- The camera's head rides on this piece: the visible upper half of a 46 mm ball. Datum: the ball's centre, z up.
- A soft ring in the head, 12.5 mm in radius, is pulled on to the outside with 9 N by a magnet. It slides there whenever the owner aims, leaning up to 65°.
- The magnet pulls on a steel dome inside: 21.1 mm outer radius, ending at z 2.2. Two 6.6 mm holes, square to its surface, lie above x ±11.5.
- Lower half: a lip of 21.9 mm radius reaches z 1.6. Two towers end at x ±11.5, z 9, each with a 2.5 mm hole through which a 2.2 x 8 thread-forming screw comes up from a 1.8 mm land.
- A hand may press down with 100 N.
- Living-room use; 200,000 a year.

The outside is a bearing surface, so it must be a clean ball. Moulded in ABS and parted at its rim, it has no line, screw or gate on the dome. The ring bears 33° off its own axis, so past 57° of lean it crosses that rim and the seam: the parting must be free of flash.

The wall is a compromise. It lies in the magnet's gap, so each tenth costs pull. At 1.8 mm the inside radius is 21.2 mm, which leaves 0.1 mm for glue round the steel dome.

Two posts hang from the dome to z 9. They pass through the steel's holes, so they also set which way round it sits. They are 4.5 mm thick at the end, with 0.75° of draft, and are cored 1.76 mm for the screws. Plain posts would sink the dome: cores that stop at z 16.9 leave about 2.6 mm of plastic over their tips against the wall's 1.8 mm, and the posts' own walls are 1.5 mm at the root, 85% of the dome's where about 60% is safe. So each core runs on 0.5 mm into the wall, its end on the dome's curve, and a groove 1 mm wide and 0.5 mm deep rings each post's root. The dome is 1.3 mm thick there. Along its slope a post's wall measures up to 1.9 mm, so the thickest spot at the root is 1.3 + 1.9² / (4 x 1.3) = 2.0 mm across, the same as under a safe rib of 60%: 1.8 + 1.08² / (4 x 1.8) = 2.0 mm. The core pins end on a slant, so they are keyed against turning. Under 100 N each post bears on its tower with 50 N / 10.7 mm² = 4.7 MPa, which is low for ABS. The 1.3 mm of dome round its root shears at 50 N / 19 mm² = 2.6 MPa, which is lower still.

A rebate of 22.0 mm radius takes the lower half's lip with 0.1 mm of play. It ends 0.2 mm above the lip, so the posts meet first and the seam stays even.

CAD program (OpenSCAD, mm):

```openscad
// Upper body shell.

$fn = 96;
SPHERE_FN = 144;

BODY_R = 23;
WALL = 1.8;
DRAFT = 0.75;
SEAM = 0.2;  // the gap that shows between two half shells
PLAY = 0.1;  // a side, between mouldings that locate each other; also the thickness of a bond
BODY_LIP_R = 21.9;
BODY_LIP_H = 1.6;
BODY_SCREW = [2.2, 8];
PILOT = 0.8;
TIP_ROOM = 0.7;
POST_WALL = 1.2;
THROUGH_ROOM = 5;  // the posts are cored right through, on to the wall
GROOVE_R = 3.3;  // cut into the wall round and under each post, so that the dome does not sink over it
GROOVE_H = 0.5;
TOWER_X = 11.5;
TOWER_TOP = 9;
TOWERS = [[-TOWER_X, 0], [TOWER_X, 0]];
eps = 0.01;

inner = BODY_R - WALL;
rebate = BODY_LIP_R + PLAY;
depth = BODY_LIP_H + 0.2;

function slope(length, angle = DRAFT) = length * tan(angle);

function post_d(screw) = PILOT * screw[0] + 2 * POST_WALL;

// Points on a circle of radius r about the origin, from one angle to another.
function arc(r, from, to, n = SPHERE_FN / 4) =
    [for (i = [0:n]) let (a = (from * (n - i) + to * i) / n) r * [cos(a), sin(a)]];

// The cored hole for a thread-forming screw, with its lead-in, from z = 0 down.
module pilot_hole(screw, through, room = TIP_ROOM) {
    r = PILOT * screw[0] / 2;
    depth = screw[1] - through + room;
    rotate_extrude()
        polygon([
            [0, eps],
            [0, -depth],
            [r - slope(depth, 0.5), -depth],
            [r, -0.3],
            [r + 0.25, 0],
            [r + 0.25, eps]
        ]);
}

module posts() {
    r = post_d(BODY_SCREW) / 2 + 0.15;
    difference() {
        intersection() {
            for (p = TOWERS)
                translate([p[0], p[1], TOWER_TOP])
                    cylinder(h = BODY_R, r1 = r, r2 = r + slope(BODY_R));
            sphere(BODY_R - WALL / 2);
        }
        for (p = TOWERS)
            translate([p[0], p[1], TOWER_TOP])
                rotate([180, 0, 0])
                    pilot_hole(BODY_SCREW, WALL, THROUGH_ROOM);
    }
}

module roots() {
    intersection() {
        for (p = TOWERS)
            translate(p)
                cylinder(h = BODY_R, r1 = GROOVE_R + slope(BODY_R), r2 = GROOVE_R);
        sphere(inner + GROOVE_H, $fn = SPHERE_FN);
    }
}

module dome() {
    rotate_extrude($fn = SPHERE_FN)
        polygon(concat(
            arc(BODY_R, 90, asin(SEAM / 2 / BODY_R)),
            [
                [rebate + 0.1, SEAM / 2],
                [rebate, 0.3],
                [rebate - slope(depth), depth]
            ],
            arc(inner, asin(depth / inner), 90)
        ));
}

union() {
    difference() {
        dome();
        roots();
    }
    posts();  // what they leave open of the roots is the grooves and the cores' ends
}
```
